One pin is to serve all six free wheels of a tracked toy: 600,000 a year, at the lowest price. Wheels and frames are plastic, with holes of 2.46 mm where the pin is pressed in and at least 2.65 mm where it runs.

- Two front wheels turn on the pin. It is pressed into a frame hole 12.2 mm deep; then come a 0.2 mm gap, the wheel's 7.4 mm bore and another 0.2 mm of play under whatever retains the wheel. The space for that is 4.8 mm wide.
- Four rollers are pressed on the pin, which turns in a frame boss 13.3 mm long. The grip in the roller is 6.3 mm deep, with 0.4 mm of play in all. On the inner side the room is at least 4.8 mm wide.
- Worst load: 8 N, acting 5.2 mm from the frame's face.
- Dry rooms and paving, with some damp in storage.

Both stacks come to the same length: 12.2 + 0.2 + 7.4 + 0.2 = 20 mm for the front wheels, and 13.3 + 0.4 + 6.3 = 20 mm for the rollers. So one headed pin does both jobs, pressed in at the frame in one case and at the wheel in the other.

At 600,000 a year it is cold-headed from C10C wire in two blows, with almost no waste. Zinc plating keeps off rust.

The tip has a straight knurl for its press fit. A plain 2.5 mm shank would be only 0.04 mm larger than the 2.46 mm holes, too little to rely on as the plastic relaxes. The knurl takes up the last 6 mm and is drawn 2.58 mm across, with 2.55 to 2.6 mm allowed when plated. It is thus 0.09 to 0.14 mm larger than the 2.46 mm holes and bites in them, passes through the 2.65 mm ones with at least 0.05 mm to spare and stays within the rollers' 6.3 mm grip. Its 16 grooves are rolled in after heading and before plating, so no metal is cut away.

The 2.5 mm shank has a section modulus of 1.53 mm3. With 8 N at 5.2 mm it sees 42 / 1.53 = 27 MPa, little for steel. Even if only the 2.3 mm core between the knurl's grooves carried that load, it would see 42 / 1.19 = 35 MPa. The head is 4.4 mm across, which leaves 0.2 mm all round in the 4.8 mm spaces, and 1 mm thick. Its edge is chamfered by 0.3, and the tip has a chamfer of 0.3 x 0.4 to find the hole.

CAD program (build123d, mm):

```python
"""Wheel pin."""

import math
from build123d import *

WHEEL_PIN_D = 2.5
WHEEL_PIN_L = 20
WHEEL_PIN_HEAD_D = 4.4
WHEEL_PIN_HEAD_H = 1
KNURL_L = 6
KNURL_D = 2.58  # over the crests; 2.55 to 2.6 when plated
KNURL_GROOVES = 16
KNURL_DEPTH = 0.14  # the metal rolled out of the grooves raises the crests


def rounded(corners, z=0):
    """A closed outline through corners (x, y) or (x, y, radius)."""
    points, runs = [Vector(c[0], c[1], z) for c in corners], []
    for k, (point, corner) in enumerate(zip(points, corners)):
        radius = corner[2] if len(corner) > 2 else 0
        back, on = (points[k - 1] - point).normalized(), (points[(k + 1) % len(points)] - point).normalized()
        half = math.acos(back.dot(on)) / 2
        reach = radius / math.tan(half)
        runs.append([point + back * reach, point + (back + on).normalized() * (radius / math.sin(half) - radius), point + on * reach] if radius > 0 else [point])
    edges = []
    for run, following in zip(runs, runs[1:] + runs[:1]):
        edges += [Edge.make_three_point_arc(*run)] if len(run) == 3 else []
        edges.append(Edge.make_line(run[-1], following[0]))
    return Wire(edges)


def section(corners):
    """Half of a round piece's section, (radius, z), ready to be revolved."""
    return Plane.XZ * Face(rounded(corners))


def wheel_pin_profile():
    r, head, crest, knurl_from = WHEEL_PIN_D / 2, WHEEL_PIN_HEAD_D / 2, KNURL_D / 2, WHEEL_PIN_L - KNURL_L
    return [(0, -WHEEL_PIN_HEAD_H), (head - 0.3, -WHEEL_PIN_HEAD_H), (head, 0.3 - WHEEL_PIN_HEAD_H), (head, 0), (r, 0), (r, knurl_from), (crest, knurl_from),
            (crest, WHEEL_PIN_L - 0.4), (crest - 0.3, WHEEL_PIN_L), (0, WHEEL_PIN_L)]


with BuildPart() as pin:
    revolve(section(wheel_pin_profile()), Axis.Z)
    # the knurl's straight grooves, of 90 degrees, with a crest on +x
    with BuildSketch(Plane.XY.offset(WHEEL_PIN_L - KNURL_L)):
        with PolarLocations(KNURL_D / 2 - KNURL_DEPTH, KNURL_GROOVES, 180 / KNURL_GROOVES):
            Polygon((0, 0), (0.2, -0.2), (0.2, 0.2), align=None)
    extrude(amount=KNURL_L, mode=Mode.SUBTRACT)

result = pin.part
```
